A solar connector's barrel has an open 6 mm bore at its tip, with a live socket inside. Something must narrow that mouth, hide the socket's rim and guide the mating pin. Depths are from the tip's face.
- Barrel: a countersink narrows from 6.4 mm at the face to 6.0 mm at 0.5 mm deep. The bore then shrinks slightly, to 5.97 mm at 4 mm.
- Socket rim: starts 4.1 mm deep, 4.06 mm inside and about 5.2 mm outside. A bevel opens its inner edge to 4.4 mm at the face. Don't touch it.
- Pin: 4.0 mm, entering along the axis, sometimes a little off centre.
- It must sit flush, stay in for good, and go in from the front after the barrel is made.
- Outdoors, up to 105 °C, flame class V-0, electrically insulating.
- Yearly need: 200,000.

Between a 4 mm pin and a 6 mm bore there is room for a wall of only about 0.8 mm. I mould it in PA6 V0, which flows well enough to fill that.

The bore is 4.3 mm, which leaves 0.15 mm round the pin and covers the socket's rim, all but its bevel. Over the last 0.5 mm it opens to 4.9 mm, to catch a pin that comes in off centre. The bush is 3.8 mm long and so stops 0.3 mm short of the socket.

Outside, a short cone seats in the countersink and sets the face flush. The outside is 0.02 mm smaller in radius than the countersink, as room for adhesive. Pressed right home, the bush sinks by 0.05 mm, which still passes as flush and leaves 0.25 mm to the socket.

The mould parts at the face. The bore widens toward it, so the core's pin leaves by the wide mouth. The gate laps onto the face, where its mark cannot keep the cone off its seat.

The part in build123d (millimetres):

```python
"""Mouth bush. It seats flush in the barrel's countersink, covers the socket's rim and leads the mate's pin into it. Its face is at y = 0."""

from math import radians, tan
from build123d import *

DRAFT = 1
EDGE = 0.3
LEAD_IN = 0.5
NOSE_BORE = (5.9, 6)
BUSH_BORE, BUSH_RIM_D, BUSH_L, GLUE_GAP = 4.3, 6.4, 3.8, 0.02  # the mouth's lip is a bush, so that the core of the barrel's mould can leave
LEAN = tan(radians(DRAFT))


def turned(*profile):
    """The solid about Y under a profile of (radius, y) or (radius, y, corner radius), from rear to front."""
    with BuildPart() as solid:
        with BuildSketch() as half:
            Polygon((0, profile[0][1]), *[point[:2] for point in profile], (0, profile[-1][1]), align=None)
            for r, y, *corner in profile:
                if corner:
                    fillet(half.vertices().sort_by_distance((r, y))[0], corner[0])
        revolve(axis=Axis.Y)
    return solid.part


def bush_bore():
    bore = BUSH_BORE / 2
    return turned((bore, -BUSH_L), (bore + BUSH_L * LEAN / 2, -LEAD_IN), (bore + EDGE, 0))


with BuildPart() as bush:
    add(turned((NOSE_BORE[0] / 2, -BUSH_L), (NOSE_BORE[1] / 2 - GLUE_GAP, -LEAD_IN), (BUSH_RIM_D / 2 - GLUE_GAP, 0)))
    add(bush_bore(), mode=Mode.SUBTRACT)

result = bush.part
```
